We need the stiff rod that carries a spray nozzle below a drone's motor and guides its hose. Measure everything down from the rod's top, which sits in a soft rubber socket 28 mm below the motor.

- The socket grips a 15 mm diameter for 28 mm. Inside it are a snap bead, for a groove 13.8 mm across from 3 to 6 mm down, and a key 6 mm wide and 17 mm long.
- At the bottom a brass fitting enters by 12 mm with a 12.08 mm spigot, and a crimped clip holds it. Its hose tail stands 20 mm above the rod's end.
- A 6 mm hose comes from the side and must reach that tail inside the rod without kinking.
- The spray tip is 69 mm below the rod's end and should hang 180 to 230 mm below the motor.

The rod meets crops, chemicals and sun. Yearly need: 12,000.

Socket and fitting call for 15 mm outside and 12 mm inside, which is a plain tube with a 1.5 mm wall. I saw it from nylon tube, so no mould is needed. The tube must be black and UV-stabilised, since plain PA6 turns brittle in the sun. PA6 is tough when it hits stalks, and soft enough for the clip to press it onto the spigot.

The length is 111 mm. With 28 mm above and 69 mm below, the tip hangs 208 mm under the motor.

The hose enters by a slot 34 mm long and 8 mm wide, milled in one side. It starts 31 mm down, just below the rubber, and ends at 65 mm. The hose tail begins at 91 mm, which leaves 26 mm for the hose to straighten.

At the top, a turned groove takes the socket's bead. A slot 6 mm wide and 20 mm deep, on the same side as the hose's, takes the key.

The model, in CadQuery:

```python
"""Drop rod. The hose enters by the slot and runs down inside."""

import cadquery as cq

ROD_KEY = (20, 6)
ROD_D = 15
ROD_WALL = 1.5
ROD_L = 111
ROD_SLOT_AT = 48
ROD_SLOT = (34, 8)
ROD_GROOVE_D, ROD_GROOVE_W, ROD_GROOVE_Z = 13.8, 3, -6  # for the socket's bead


def ring(outside, bore, height):
    return cq.Workplane("XY").circle(outside / 2).circle(bore / 2).extrude(height)


slots = (
    cq.Workplane("YZ")
    .moveTo(0, -ROD_SLOT_AT)
    .slot2D(*ROD_SLOT, angle=90)
    .moveTo(0, 0)
    .slot2D(2 * ROD_KEY[0], ROD_KEY[1], angle=90)
    .extrude(-ROD_D)
)

rod = (
    ring(ROD_D, ROD_D - 2 * ROD_WALL, ROD_L)
    .translate((0, 0, -ROD_L))
    .cut(ring(ROD_D + 2, ROD_GROOVE_D, ROD_GROOVE_W).translate((0, 0, ROD_GROOVE_Z)))
    .cut(slots)
)

result = rod
```
